Each folding propeller has two blades that swing on shoulder screws between a hub and this part, which lies on top of the hub. It gives the screws their upper support.

Requirements, from the propeller's axis:

- Blade pivots: 4 mm shoulders at 21 mm on either side.
- Hub screws: M3, 7.5 mm from the axis, square to the line of the pivots.
- Each shoulder is 10 mm long. The blade's gap takes 7 mm of it; the rest is shared between this part and a seat in the hub.
- At full speed each blade pulls outward with an estimated 860 N. Half of that comes here.
- Any piece must fit any hub: pivot holes within 0.05 mm of true position.
- It spins outdoors, so it must be light and even on both sides.
- 1,800 a year.

The load is a straight pull between two pins, so a flat strip does the job. It is laser-cut from 6061 sheet. A laser edge is too rough for a bearing hole, so the pivots' holes are drilled and reamed to 4 mm H7 in a jig.

Of the 3 mm of shoulder that remain, the strap takes 1.52 mm and leaves 1.48 mm for the hub, so both ends get nearly equal support. At 430 N the hole's wall sees 430 / (4 × 1.52) = 71 MPa. The 10 mm of width left beside the hole sees 28 MPa. Both are well below the alloy's yield of about 275 MPa.

The strip is 14 mm wide at the pivots and swells to 23 mm in the middle, where the 3.4 mm screw holes lie side by side. It runs 7 mm past each pivot. The outline is symmetrical, which keeps it in balance.

CAD program (OpenSCAD, mm):

```openscad
// Propeller strap.

$fn = 96;

CLEAR_3 = 3.4;
HUB_SCREWS = 15;  // bolt circle diameter
STRAP_T = 1.52;
BLADE_PIVOT = 21;

function unit(v) = v / norm(v);
function xy(c) = [c[0], c[1]];

// The arc that rounds the corner at a point.
function rounded(before, at, after, radius, steps = 24) =
    let (
        back = unit(before - at),
        ahead = unit(after - at),
        half = acos(back * ahead) / 2,
        inward = unit(back + ahead),
        centre = at + inward * radius / sin(half),
        middle = atan2(-inward[1], -inward[0]),
        turn = sign(ahead[0] * back[1] - ahead[1] * back[0]) * (90 - half)
    )
    [for (k = [0 : steps])
        let (angle = middle + turn * (2 * k / steps - 1))
        centre + radius * [cos(angle), sin(angle)]];

// A polygon; the third number rounds that corner.
module outline(corners) {
    n = len(corners);
    polygon([for (i = [0 : n - 1])
        each rounded(
            xy(corners[(i + n - 1) % n]),
            xy(corners[i]),
            xy(corners[(i + 1) % n]),
            corners[i][2]
        )]);
}

module about_x(half) {
    outline(concat(
        half,
        [for (i = [len(half) - 1 : -1 : 0]) [half[i][0], -half[i][1], half[i][2]]]
    ));
}

module hub_outline() {
    about_x([
        [-28, 7, 6], [-12, 7, 6], [-5, 11.5, 4],
        [5, 11.5, 4], [12, 7, 6], [28, 7, 6]
    ]);
}

module strap() {
    linear_extrude(STRAP_T)
        difference() {
            hub_outline();
            for (y = [-1, 1] * HUB_SCREWS / 2)
                translate([0, y]) circle(d = CLEAR_3);
            // H7 on the pivots' shoulders: the strap takes half of the blades' pull
            for (x = [-1, 1] * BLADE_PIVOT)
                translate([x, 0]) circle(d = 4);
        }
}

strap();
```
